Behind a radio-controlled crawler trail an air hose and a water hose. The part ties the rear ends of two frame arms together and takes the drag of these hoses, so that the thin-walled control box above does not.

Positions are from the machine's middle plane; heights are from the arms' axis.

- Arms: 40 mm square, at 50 mm left and right, butting on the part's front.
- Control box: its floor lies 20 mm above the axis; its right wall is 138 mm to the right.
- Air inlet plate: welded to the part's right end, in line with that wall. The inlet is 52 mm above the axis and its hose pulls 87 mm further out.
- Hose eye: an M10 eye bolt in a 40 × 40 × 12 mm pad on the rear face, in the middle plane. The bolt reaches 5 mm past the pad.
- Pull: up to 1,000 N rearward, on either point.
- Outdoors, wet. 40 a year.

The harder case is the hose pulling on the inlet alone. From the side of the right arm the lever is 68 + 87 = 155 mm, so 155 N m. A 40 × 40 × 2 mm tube has a section modulus of 3,470 mm³ and sees 45 MPa. At the eye, the pad covers the full width of the rear wall and leads the pull into the side walls.

The tube is 208 mm long, from the left arm's outer side to the plane of the box's right wall, where its end carries the inlet plate. At 40 mm high it is flush with the arms under the box floor.

It is sawn from S235 tube, square at both ends. One 13.5 mm hole in the rear wall, 70 mm from the left end, gives the eye bolt's tip room. The left end stays open, so water can run out.

The part in build123d (millimetres):

```python
"""Tail tube."""

from functools import cache
from build123d import *

X, Y, Z = Vector(1, 0, 0), Vector(0, 1, 0), Vector(0, 0, 1)
POST, POST_WALL, POST_Y = 40, 2, 50
BOX_W = 276
CLEAR = {3: 3.4, 4: 4.5, 5: 5.5, 6: 6.6, 8: 9, 10: 11, 12: 13.5}
DOWN = (Align.CENTER, Align.CENTER, Align.MAX)
CUT = Mode.SUBTRACT


def at(point, up=Z, along=None):
    """A place whose z points along up, and whose x along along."""
    up = Vector(up)
    return Plane(Vector(point), x_dir=along or (Y if abs(up.X) > 0.9 else X - up * up.X), z_dir=up).location


def on(points, up=Z):
    return Locations(*[at(p, up) for p in points])


def hole(d, depth):
    Cylinder(d / 2, depth, align=DOWN, mode=CUT)


def box_section(side, wall, plane):
    with BuildSketch(plane) as sketch:
        RectangleRounded(side, side, 2 * wall)
        RectangleRounded(side - 2 * wall, side - 2 * wall, wall, mode=CUT)
    return sketch.sketch


@cache
def make_tail_tube():
    with BuildPart() as tube:
        extrude(box_section(POST, POST_WALL, Plane.XZ.offset(-POST_Y - POST / 2)), POST_Y + (POST + BOX_W) / 2)
        with on([(-POST / 2, 0, 0)], -X):
            hole(CLEAR[12], POST_WALL)
    return tube.part


result = make_tail_tube()
```
